Inside the gripper a steel screw, M6 x 1, turns on the centre line and has to swing two finger cranks at once. You are designing the piece that rides on the screw and moves them.

Zero is the screw's axis. Each crank carries a 3 mm steel pin lying across the gripper, one on either side. Over the stroke the pins swing on arcs, between 8.0 and 9.2 mm from the axis. The pins are held at both ends in forks with a 12 mm gap, and your piece works in that gap. Along the screw there are 20 mm between two fixed stops, and the fingers need 9 mm of travel. The piece should run onto those stops itself. The motor gives 0.15 N m at most, which makes about 240 N of thrust. It opens and closes all day with hardly any grease. 200 a year.

Twenty millimetres between the stops less 9 mm of travel leaves a piece 11 mm high, and all of that height is M6 thread. Brass C360 runs on the steel screw and pins with little grease, and it mills easily.

The pins move on arcs while the yoke moves straight, so each end has an open slot, 3.1 mm wide for the 3 mm pin. The slot's bottom is at 5.95 mm from the axis. The pin's nearest edge comes to 6.5 mm and never touches it, and 2.95 mm of metal is left beside the thread. The yoke is 23 mm wide, so at 9.2 mm the pin is still fully inside.

It is 11.8 mm thick in the 12 mm forks. Their sides stop it from turning with the screw.

Each pin takes half the thrust, 120 N. Acting 3.3 mm from the slot's bottom on an arm 3.95 x 11.8 mm, that gives 13 MPa.

CAD program (CadQuery, mm):

```python
"""Yoke."""

import cadquery as cq

OUTER_PIVOT = (21, 104)
PIN = 3
FORK = 12
SIDE_PLAY = 0.2
CRANK, YOKE_W, YOKE_H = 13, 23, 11

slots = (
    cq.Workplane("XZ")
    .pushPoints([(YOKE_W / 2, 0), (-YOKE_W / 2, 0)])
    .slot2D(YOKE_W - 2 * (OUTER_PIVOT[0] - CRANK) + 1 + PIN + 0.1, PIN + 0.1)
    .extrude(FORK / 2, both=True)
)

yoke = (
    cq.Workplane("XY")
    .box(YOKE_W, FORK - SIDE_PLAY, YOKE_H)
    .cut(slots)
    .faces(">Z")
    .workplane(origin=(0, 0, YOKE_H / 2))
    .hole(6)
)

result = yoke
```
